- Left half of a pair of doors on a robot's upper compartment.
- Datum: cabinet middle at floor level; left is −x, front is −y.
- Front face at y −245. Swings 90° outward about a vertical axis at x −181, y −103.
- Carrier behind it: 5 mm steel with 7 mm holes at x −71 (z 600, 627), x −52 (z 750, 872) and x −203 (z 662, 795).
- Side cover begins at y −206, outer face x −250. The cabinet's front corner is cut 35 × 35 mm.
- The other half meets it near the middle; a zigzag joint is wanted.
- A camera looks out at x 0, z 907: stay left of x −6 above z 893.
- Height available: z 588 to 921.
- Trim: five M4 screws, in front at x −127 (z 815) and x −154 (z 615), and on the cut corner at x −232 (z 602, 745, 880).
- Pull when locked: 200 N anywhere.
- 60 a year.

The leaf is a 2 mm sheet of 5052-H32, laser-cut, bent once and powder coated. The carrier gives it stiffness, so it stays light, at about half a kilogram.

A wing 48 mm wide, bent 45°, closes the cut corner. As the door starts to open, the wing's edge moves 1.6 mm outward for each millimetre back, so it passes outside the side cover.

The axis lies 142 mm behind the face, so the meeting edges part at once. The zigzag therefore needs no overlap, only a 1.2 mm gap. It runs between x −6 and 25, and steps back above z 893 for the camera.

Six M4 studs are welded to the back before painting, so no fixing shows in front. Their 5.5 mm collars leave 0.75 mm each way in the 7 mm holes, to set the gap. Two studs lie near the wing, which would otherwise hang free. Under 200 N the sheet may yield right round a stud; that is to be tested.

The part in CadQuery (millimetres):

```python
"""Upper left leaf."""

import math
import cadquery as cq

SKIN = 2  # painted covers and bright plates
CLINCH = {3: (4.2, 6.3, 1.5), 4: (5.4, 7.9, 2), 5: (6.4, 8.7, 2)}  # shank, body and height of self-clinching nuts
CAB_X, CAB_Y, CAB_CUT = 250, 245, 35  # half sizes, and the cut corners
UPPER_LEAF = (590, 920)
LEAF_WING = 48
LEAF_GAP = 1.2
ZIGZAG = [(8, 585), (8, 630), (25, 660), (25, 722), (-6, 789), (-6, 853), (9, 888), (9, 893), (-6, 893), (-6, 925)]

MITRE = SKIN * math.tan(math.radians(22.5))  # by which a plate's crease lies beyond the cover's
FRONT_SCREWS = [(89, 815), (62, 615)]
WING_SCREWS = [(-25, 880), (-25, 745), (-25, 602)]

x = CAB_CUT - CAB_X
low, high = UPPER_LEAF
wing = LEAF_WING * math.sqrt(0.5)
skin = SKIN * math.sqrt(0.5)

# The bent sheet, with an inside radius of one thickness
door = (
    cq.Workplane("XY", origin=(0, 0, low))
    .polyline([
        (60, -CAB_Y),
        (60, -CAB_Y + SKIN),
        (x + MITRE, -CAB_Y + SKIN),
        (x - wing + skin, -CAB_Y + wing + skin),
        (x - wing, -CAB_Y + wing),
        (x, -CAB_Y),
    ])
    .close()
    .extrude(high - low)
)
middle = (low + high) / 2
door = door.edges(cq.selectors.NearestToPointSelector((x, -CAB_Y, middle))).fillet(2 * SKIN)
door = door.edges(cq.selectors.NearestToPointSelector((x + MITRE, -CAB_Y + SKIN, middle))).fillet(SKIN)

# The zigzag edge, half a gap from the line between the leaves
left = -CAB_X - LEAF_WING
leaf = (
    cq.Workplane("XZ", origin=(0, -CAB_Y, 0))
    .polyline([*ZIGZAG, (left, ZIGZAG[-1][1]), (left, ZIGZAG[0][1])])
    .close()
    .offset2D(-LEAF_GAP / 2)
    .extrude(LEAF_WING, both=True)
)
door = door.intersect(leaf)

# Holes for the clinch nuts, in front and on the wing
corner = (x - MITRE, -CAB_Y - SKIN, 0)
front_plane = cq.Plane(origin=corner, xDir=(1, 0, 0), normal=(0, -1, 0))
wing_plane = cq.Plane(origin=corner, xDir=(1, -1, 0), normal=(-1, -1, 0))
for plane, screws in ((front_plane, FRONT_SCREWS), (wing_plane, WING_SCREWS)):
    door = door.cut(cq.Workplane(plane).pushPoints(screws).circle(CLINCH[4][0] / 2).extrude(7, both=True))

result = door
```
